On top of a driverless truck a laser scanner looks all round to find its way. Its foot needs a cover against dust and knocks; its screws and leads come from below.

Heights are from the top of the round plate that carries both:

- Scanner: foot 100 mm across and 14 mm high; body 70 mm across above it; window from 72 to 98 mm, which must stay free all round.
- Plate: 150 mm across, 4 mm thick, with two 4.5 mm holes on a 134 mm circle. Screws come from below.
- The cover goes on over the fitted scanner and comes off for service.
- No screws on show.
- Indoors; 200 a year, so any tooling must be simple.

The cover is a round cap with a hole for the scanner, moulded in ABS with a 3 mm wall.

It's 66 mm high, which leaves 6 mm under the window. The 72 mm hole clears the body by 1 mm all round, yet isn't wide enough to show the foot. From a 160 mm rim the wall slopes in to the top. The rim itself leans 0.5 mm in 10, so the cap leaves a plain two-part mould straight up. It overhangs the plate's edge by 5 mm.

Two bosses inside, 8.5 mm thick at the foot, stand on the plate and take 4.2 mm tapping screws from below. They clear the scanner's foot by over 12 mm. Their holes taper from 3.5 to 2.8 mm, which frees the core pins and lets the thread bite harder as it goes in.

The gate is under the rim, out of sight.

CAD program (build123d, mm):

```python
"""Scanner cowl."""

import math
from build123d import *

COWL_R, COWL_H, COWL_T = 80, 66, 3
UP = (0, 0, 1)
DOWN = (0, 0, -1)
AFT = (1, 0, 0)
ON_BASE = (Align.CENTER, Align.CENTER, Align.MIN)


def outline(*corners):
    """A closed outline; a corner is (u, v), or (u, v, radius)."""
    with BuildSketch() as sketch:
        Polygon(*[c[:2] for c in corners], align=None)
        for c in corners:
            if len(c) > 2:
                fillet(sketch.vertices().sort_by_distance((*c[:2], 0))[0], c[2])
    return sketch.face() if sketch.face().normal_at().Z > 0 else -sketch.face()


def polar(radius, angle):
    return radius * math.cos(math.radians(angle)), radius * math.sin(math.radians(angle))


def circle_of(diameter, count, first=0):
    return [polar(diameter / 2, first + 360 * k / count) for k in range(count)]


def aim(point, way, x=None):
    """A place whose z points this way."""
    return Plane(origin=point, x_dir=x or (Vector(UP).cross(Vector(way)) if way[0] else AFT), z_dir=way).location


def holes(diameter, spots, plane=Plane.XY, depth=2500):
    with Locations(*[plane.location * Pos(*spot) for spot in spots]):
        Hole(diameter / 2, depth)


def tapered(places, diameter, length, mode):
    """Bosses or their recesses, with draft: wider up z from each place."""
    with Locations(*places):
        Cone(diameter / 2, diameter / 2 + length / 90, length, align=ON_BASE, mode=mode)


def bosses(places, diameter, length, within):
    """Moulded bosses that rise from each place into the wall."""
    with BuildPart() as boss:
        tapered(places, diameter, length, Mode.ADD)
        add(within, mode=Mode.INTERSECT)
    return boss.part


COWL_SPOTS = circle_of(134, 2)


def cowl_body(wall):
    with BuildPart() as body:
        revolve(Plane.XZ * outline((0, 0), (COWL_R - wall, 0), (COWL_R - 0.5 - wall, 10 - 0.3 * wall, 6), (50 - 0.6 * wall, COWL_H - wall, 12 - wall), (0, COWL_H - wall)), Axis.Z)
    return body.part


with BuildPart() as cowl:
    add(cowl_body(0))
    add(cowl_body(COWL_T), mode=Mode.SUBTRACT)
    holes(72, [(0, 0)])
    add(bosses([Pos(spot) for spot in COWL_SPOTS], 8.5, COWL_H, cowl_body(1)))
    add(bosses([aim((*spot, 30), DOWN) for spot in COWL_SPOTS], 2.8, 30, cowl_body(COWL_T)), mode=Mode.SUBTRACT)

result = cowl.part
```
